- One of two bars from which a robot forearm hangs under its arm. 40 a year.
- Datum: middle of the bar's top face, x along the forearm.
- Side: a 3 mm motor plate lies against it, with M3 × 8 screws at x = −24, 0 and 24, 6.8 mm below the top.
- Top: a 5 mm adapter wing rests on it, with M4 × 14 screws at x = ±54. On one bar the wing also has locating holes for 3 mm dowels, at x = −45 and 38.
- The bar rises through a lid slot, 118.8 by 8.8 mm, and must stand just above the lid.
- Load: the forearm's 2.1 kg, and 2 kg held 324 mm from the arm's axis. Together the two bars carry 6.4 N m, tipping the forearm along x.
- The joint is opened often, and the forearm must return to its place.

The tipping moment acts over screws 108 mm apart: 6.4/0.108 = 59 N at each end. The hanging weight adds 20 N, which makes 40 N a screw. A plain bar carries that easily. What matters is threads that survive being opened often, which rules out printed nylon.

It is 6061 flat bar, 8 by 10 mm, sawn to 118 mm, then drilled, reamed and tapped in a jig. No face needs milling.

At 10 mm high it gives the M4 × 14 screws 9 mm of thread under the 5 mm wing. Its 8 mm width leaves 2 mm beside the M4 holes, and takes the 5 mm of M3 screw that comes through the plate.

Both bars get the two 2.98 mm dowel holes, though only one takes dowels, so there is one part to make. The holes lie at −45 and 38 mm. With dowels in one bar only, the forearm cannot be hung the wrong way round.

The model, in build123d:

```python
"""Mount rail. Both rails are alike; only one of them takes dowels."""

from build123d import *

LID_TOP = 53.5
DOWEL_TIGHT = 2.98
RAIL_LENGTH, RAIL_WIDTH, RAIL_HEIGHT, RAIL_SCREWS = 118, 8, 10, (-24, 0, 24)
ADAPTER_SCREWS, RAIL_DOWELS = 108, (-45, 38)  # the screws stand outside the robot arm's wrist, 104 mm across; dowels in one rail let the forearm on one way only
RAIL_TOP = LID_TOP + 0.3
RAIL_SCREW_Z = 47
DOWN = (Align.CENTER, Align.CENTER, Align.MAX)
FAR = 60  # past both sides of the bar


def rod(d, start, end):
    way = Vector(end) - Vector(start)
    return Solid.make_cylinder(d / 2, way.length, Plane(start, z_dir=way))


def cut(*tools):
    add([solid for tool in tools for solid in tool.solids()], mode=Mode.SUBTRACT)


with BuildPart() as part:
    Box(RAIL_LENGTH, RAIL_WIDTH, RAIL_HEIGHT, align=DOWN)
    with GridLocations(ADAPTER_SCREWS, 0, 2, 1):
        Hole(4 / 2)  # M4
    with Locations(*[(x, 0) for x in RAIL_DOWELS]):
        Hole(DOWEL_TIGHT / 2)
    cut(*[rod(3, (x, -FAR, RAIL_SCREW_Z - RAIL_TOP), (x, FAR, RAIL_SCREW_Z - RAIL_TOP)) for x in RAIL_SCREWS])  # M3

result = part.part
```
